Where a drone's battery drops onto its dock, six spring contacts carry the current. Keep rain off them with the battery on, through thousands of changes. Heights are from the dock's circuit board.
- Contact block: 3.4 x 15.4, 5.6 high. Pins of 1.1 diameter in one row at 2.5 pitch reach 7.6 with the battery on.
- Dock deck: its underside is at 1.45, with an opening of 5.4 x 17.4 and 1.0 corners round the block. It is screwed down after this part is in place.
- Battery: its flat contact board comes to rest at 7.6, at the bottom of a well 6.3 x 18.3.
- The pins must move freely, and customers' fingers must not pull the part out.
- The battery's latches can spare only a light push.
- One per drone, 2,000 a year.

Two leaks need closing: between dock board and deck, and between dock and battery. One silicone cap does both.

At its foot a flange of 7.8 x 19.8 lies under the deck. It is 1.8 thick in a gap of 1.45, so the deck squeezes it by 0.35 and also traps it against pulling. The body fills the deck's opening at 5.4 x 17.4 and rises to 8.3. The battery's board stops at 7.6 and presses the top down by 0.7, which takes up tolerance.

To keep that push light, the pocket is 6.6 deep, 1.0 more than the contact block is high, and the silicone is a soft 30 Shore A (about 1.1 MPa). The roof can sink by 0.7 without meeting the block, so only the walls push back: their 41 mm² give 0.7 in the 5.2 between the deck's underside and the roof, which takes about 6 N. In a pocket of 5.6 the roof would rest on the block, and 2.7 of solid silicone would have to give the whole 0.7. Even at this hardness that takes some 9 N over the roof's 30 mm², besides 5.5 N for the walls, and the roof bulges toward pins that have only 0.25 to spare.

Inside, a pocket fits over the contact block and locates the cap. Above the block one slot, 1.6 wide and 14.1 long, lets all six pins through with 0.25 on each side. Six separate holes would leave thin webs that could catch a pin.

The upper edge has a 0.5 chamfer, so it finds the battery's well, where it has 0.45 of room all round. The hollow draws off a core in a simple mould.

The part in FreeCAD (millimetres):

```python
"""Contact seal."""

import FreeCAD as App
import Part
from FreeCAD import Vector

BOARD = 0.8
DOCK_WALL = 1.15
BEACON_Z = -3.4
CONTACTS, CONTACT_PITCH, CONTACT_BLOCK, CONTACT_REACH, SEAL_WALL = 6, 2.5, (3.4, 15.4), 2, 1.0
PACK_Z = 5
ROOF_GAP = 1.0  # lets the roof sink without meeting the contact block


def box_on_floor(width, length, height):
    return Part.makeBox(width, length, height, Vector(-width / 2, -length / 2, 0))


def seal_block(wall, height):
    block = box_on_floor(*(size + 2 * wall for size in CONTACT_BLOCK), height)
    corners = [e for e in block.Edges if abs(e.CenterOfMass.z - height / 2) < 0.01]
    return block.makeFillet(wall, corners)


# A cap over the contacts, in silicone of 30 Shore A: the deck squeezes its flange, the pack's board its top
height = PACK_Z - BEACON_Z - BOARD
part = seal_block(SEAL_WALL, height + 0.7)
part = part.makeChamfer(0.5, [e for e in part.Edges if e.CenterOfMass.z > height + 0.7 - 0.01])
flange = seal_block(SEAL_WALL + 1.2, -DOCK_WALL - BEACON_Z - BOARD + 0.35)
part = part.fuse(flange).removeSplitter()
part = part.cut(box_on_floor(*CONTACT_BLOCK, height - CONTACT_REACH + ROOF_GAP))

y = (CONTACTS - 1) * CONTACT_PITCH / 2
r = 1.6 / 2
slot = Part.Wire([
    Part.LineSegment(Vector(r, -y, 0), Vector(r, y, 0)).toShape(),
    Part.Arc(Vector(r, y, 0), Vector(0, y + r, 0), Vector(-r, y, 0)).toShape(),
    Part.LineSegment(Vector(-r, y, 0), Vector(-r, -y, 0)).toShape(),
    Part.Arc(Vector(-r, -y, 0), Vector(0, -y - r, 0), Vector(r, -y, 0)).toShape(),
])
part = part.cut(Part.Face(slot).extrude(Vector(0, 0, height + 1)))

result = part.removeSplitter()
Part.show(result)
```
